Three 2 mm phase wires at 220 V drop through a window in a servo motor's aluminium housing, and its edges must not cut them; the same part forms the lower half of a cord clamp. From the window's centre, on the housing's flat top: the window is 13.5 × 6.5 mm with R2.5 corners, long side across the motor, in a wall at least 2.5 mm thick. The 7.5 mm lead comes from the front, its centre 6.5 mm up. Ribs in the cover above press on it 13.3, 15.7 and 18.1 mm in front of the centre, ending 0.8 mm over the lead's middle. A gasket leaves room 19.5 mm to the front and 4.1 mm to the rear. Yearly need: 50,000.

One moulding can do both jobs if a tongue joins them. PBT-GF30 V0 insulates, stays stiff when warm and doesn't feed a flame.

A collar 2.5 mm deep goes into the window with 0.15 mm of play all round and keeps the wires off its edges. A rim 0.9 mm thick and 0.8 mm wider than the window on every side stops it on the housing. The opening of 11.7 × 4.7 mm passes the three wires side by side.

The tongue is 10 mm wide, 0.9 mm thick and lies flat on the housing, which takes the clamp's pressure. On it stand three ribs, 1.2 mm thick, right under those of the cover, so the jacket is pinched and not bent. Their round notches lie 0.6 mm higher than the jacket's underside and sink in by that much. They end 0.8 mm below the lead's middle, which leaves 1.6 mm between the halves.

The part in build123d (millimetres):

```python
"""Lead guard. Keeps the phases off the window's edges, and its tongue carries the cord clamp's lower half; z = 0 lies on the housing."""

from build123d import *

FRAME = 60
WINDOW_W, WINDOW_L, WINDOW_Y, WINDOW_R = 13.5, 6.5, 64.7, 2.5  # the phases' way in
GUARD_WALL, GUARD_RIM, GUARD_DEPTH, GUARD_PLAY = 0.9, 0.8, 2.5, 0.3  # lines the window
LEAD_Z = 66.5
JAWS, JAW_Y, JAW_PITCH, JAW_T, JAW_W, JAW_BITE, JAW_GAP = 3, 46.6, 2.4, 1.2, 10, 0.6, 1.6
POWER_D = 7.5


def cord_jaws(high):
    """One half of the cord clamp: ribs that stand on z = 0, notched for a lead whose middle is so high. y = 0 is the first rib."""
    with BuildPart() as jaws:
        with BuildSketch():
            with Locations(*[(0, k * JAW_PITCH) for k in range(JAWS)]):
                Rectangle(JAW_W, JAW_T)
        extrude(amount=high - JAW_GAP / 2, taper=1)
        with BuildSketch(Plane.XZ):
            with Locations((0, high + JAW_BITE)):
                Circle(POWER_D / 2)
        extrude(amount=JAWS * JAW_PITCH, both=True, mode=Mode.SUBTRACT)
    return jaws.part


with BuildPart() as guard:
    with BuildSketch():
        Rectangle(JAW_W, WINDOW_Y - JAW_Y + JAW_T / 2, align=(Align.CENTER, Align.MAX))
    extrude(amount=GUARD_WALL)
    with Locations((0, JAW_Y - WINDOW_Y, GUARD_WALL)):
        add(cord_jaws(LEAD_Z - FRAME - GUARD_WALL))
    for grow, high in ((GUARD_RIM, GUARD_WALL), (-GUARD_PLAY / 2, -GUARD_DEPTH)):
        with BuildSketch():
            RectangleRounded(WINDOW_W + 2 * grow, WINDOW_L + 2 * grow, WINDOW_R + grow)
        extrude(amount=high)
    with BuildSketch(Plane.XY.offset(GUARD_WALL)):
        RectangleRounded(WINDOW_W - 2 * GUARD_WALL, WINDOW_L - 2 * GUARD_WALL, WINDOW_R - GUARD_WALL)
    extrude(amount=-GUARD_WALL - GUARD_DEPTH, taper=0.5, mode=Mode.SUBTRACT)

result = guard.part
```
